Each thigh of a toy robot has an opening at the front, left between two shells, and this plate closes it. Measure heights from the ankle pin and depths forward from the pin's line. The opening has a round bottom of 11.5 mm radius, lowest at 109, widens to 18 mm on each side of the middle at 133, and stays open at the top. The shells' surface around it lies 16.5 mm forward at height 104, 18 at 120 and 18.5 at 136, and curves back toward the sides. Behind it, at height 114.5, the leg's strut offers a round socket 5.8 mm wide, open at depth 9, with its floor at 6.8 and a 2.9 mm hole through that floor. The hip housing begins at height 150 and its front lies at depth 11; the thigh swings 10° each way under it, about a pin at height 161. It sees only a child's fingers, indoors. Volume: 120,000 a year, two to a robot.

Fingers will press and pick at this plate, so its edges matter, and so does its hold. I mould it in ABS, 1.8 mm thick, with 0.15 mm of play all round. Its face follows the shells' curve but stands 0.2 mm proud, so that small errors in the fit don't show as a sunken edge. A square edge there gives a fingernail something to pick at, so the outer edges have a round of 0.3 mm. It runs on round the corners of the top edge, which have radii of 1 and 2 mm.

Two bosses on the back hold it, at heights 114.5 and 134. Each is 5.5 mm across, enters a socket in the strut by 2.2 mm and stands on its floor. A tapping screw from behind goes into its 2.1 mm pilot hole, so no screw shows at the front. The lower boss alone isn't enough, for nothing then backs the plate's top, 35 mm above it. A press of 20 N there bends the boss with 700 N mm; at its root, with a section modulus of 18 mm³, that makes 39 MPa, about where ABS yields. The upper boss leaves an overhang of only 15.5 mm: even if it takes all of the 310 N mm, that makes 17 MPa. Its screw also holds the top against a pull, which a mere rest on the strut wouldn't.

The strut has no socket at 134 yet, and without one the upper boss is 2.2 mm too long. I ask the strut's designer for a socket there, the same as the first, and for its screw. It fits between the thigh's cross screw at 128 and the strut's own screw at 140.

The plate ends at height 149.5, just short of the housing, with two scallops in its top edge. When the leg swings forward, that edge rises by 3 mm and passes in front of the housing. A seam 0.9 mm wide and 0.4 mm deep runs down the middle.

The part in CadQuery (millimetres):

```python
"""Thigh plate. Y is the height above the ankle pin, Z the depth forward of it, and X runs across from the plate's middle."""

import math
import cadquery as cq

WALL = 1.8
PIN_DRAFT, SKIN_DRAFT = 0.8, 3.0
PLAY = 0.15
GROOVE_W, GROOVE_DEPTH = 0.8, 0.4  # styling lines
EDGE = 0.3  # the round of the outer edges
PILOT = 2.1
BOSS = 5.5
WELL_FLOOR = 1.6
PLATE_BOSS, PLATE_SEAT = 114.5, 5.2
UPPER_BOSS = 134  # the thigh plate's second, which backs its top
THIGH = [(88, -25.5, 14, 17.5), (104, -27, 16.5, 21.2), (120, -29, 18, 23.7), (136, -29, 18.5, 24), (152, -28, 18, 19.5)]
THIGH_PLATE = [(0, 93, 11.5), (18.5, 133, 40), (-18.5, 133, 40)]
THIGH_TOP = [(19.13, 146.9, 2), (10.4, 146.9, 9), (7.3, 149.5, 1), (-7.3, 149.5, 1), (-10.4, 146.9, 9), (-19.13, 146.9, 2)]  # the plate's top edge, with scallops under the hip
LEG_FULL = 3.2


def slope(angle):
    return math.tan(math.radians(angle))


def outline(plane, corners, grow=0.0):
    """A closed wire through corners (x, y, radius), anticlockwise, moved outward by grow."""
    points, ends = [cq.Vector(x, y) for x, y, _ in corners], []
    for k, (_, _, radius) in enumerate(corners):
        a = (points[k] - points[k - 1]).normalized()
        b = (points[(k + 1) % len(points)] - points[k]).normalized()
        turn = math.atan2(a.cross(b).z, a.dot(b))
        out = cq.Vector(a.y + b.y, -a.x - b.x).normalized()
        tip = points[k] + out * (grow / math.cos(turn / 2))
        r = radius + grow * math.copysign(1, turn)
        run = r * abs(math.tan(turn / 2))
        middle = tip - out * math.copysign(r / math.cos(turn / 2) - r, turn)
        ends.append((tip - a * run, middle, tip + b * run))
    wire = plane.moveTo(ends[-1][2].x, ends[-1][2].y)
    for start, middle, end in ends:
        wire = wire.lineTo(start.x, start.y).threePointArc(middle, end)
    return wire.close()


def quadrant(a, b, n, steps):
    """Points (size, rise) at even steps up a superellipse of fullness n, a wide and b high, that leans in by the skin's draft."""
    lean = slope(SKIN_DRAFT) * b / a
    rises = [1 - (1 - k / 600) ** 3 for k in range(601)]
    fine = [p for p in (((1 - lean * r) * (1 - r ** n) ** (1 / n), r) for r in rises) if p[0] > 0]
    fine.append((0.0, fine[-1][1]))
    run = [0.0]
    for p, q in zip(fine, fine[1:]):
        run.append(run[-1] + math.hypot(a * (q[0] - p[0]), b * (q[1] - p[1])))
    points = []
    for k in range(steps + 1):
        s = run[-1] * k / steps
        i = min(sum(length <= s for length in run), len(run) - 1)
        t = (s - run[i - 1]) / (run[i] - run[i - 1])
        points.append([p + (q - p) * t for p, q in zip(fine[i - 1], fine[i])])
    return [(size, rise / fine[-1][1]) for size, rise in points]


def limb(rows, n, wall=0.0):
    """A skin along Y through rows (y, z0, z1, half width); with wall, the room in it."""
    sections = []
    for y, z0, z1, wide in rows:
        middle, half = (z0 + z1) / 2, (z1 - z0) / 2 - wall
        arch = quadrant((z1 - z0) / 2, wide, n, 6)
        arch += [(-size, rise) for size, rise in arch[-2::-1]]
        edges = [
            cq.Edge.makeSpline(
                [cq.Vector(side * (wide - wall) * rise, y, middle + half * size) for size, rise in arch],
                parameters=list(range(len(arch))),
            )
            for side in (1, -1)
        ]
        sections.append(cq.Wire.assembleEdges(edges))
    return cq.Workplane(obj=cq.Solid.makeLoft(sections))


def skin(wall):
    return limb(THIGH, LEG_FULL, wall - 0.2)


def boss(x, y, root, tip):
    """A screw boss with its pilot hole."""
    h = root - tip
    flare = h * slope(PIN_DRAFT)
    post = cq.Solid.makeCone(BOSS / 2, BOSS / 2 + flare, h, cq.Vector(x, y, tip), cq.Vector(0, 0, 1))
    pilot = cq.Solid.makeCone(PILOT / 2, PILOT / 2 - flare, h, cq.Vector(x, y, tip), cq.Vector(0, 0, 1))
    return cq.Workplane(obj=post).cut(cq.Workplane(obj=pilot))


# The prism of the plate's outline, which widens toward the outside
corners = [*THIGH_PLATE[:2], *THIGH_TOP, THIGH_PLATE[-1]]
low, high = 4.8, 25
front_plane = cq.Workplane("XY", origin=(0, 0, high))
window = outline(front_plane, corners, -PLAY + (high - low) * slope(PIN_DRAFT) / 2).extrude(low - high, taper=PIN_DRAFT)

# The seam down its middle
depth = 21
spread = depth * slope(PIN_DRAFT)
seam = (
    cq.Workplane("XY", origin=(0, 123, high))
    .rect(GROOVE_W + spread, 66 + spread)
    .extrude(-depth, taper=PIN_DRAFT)
    .cut(skin(GROOVE_DEPTH))
)

# The room behind the plate, around its screw bosses
room = skin(WALL)
for y in (PLATE_BOSS, UPPER_BOSS):
    room = room.cut(boss(0, y, high, PLATE_SEAT + WELL_FLOOR))

body = window.intersect(skin(0)).cut(seam).cut(room)

front = body.faces().filter(lambda f: f.normalAt().z > 0.5).sort(lambda f: f.Area())[-2:]  # one face on each side of the seam
result = front.edges().filter(lambda e: abs(e.Center().x) > GROOVE_W).fillet(EDGE)  # all their edges but the seam's
```
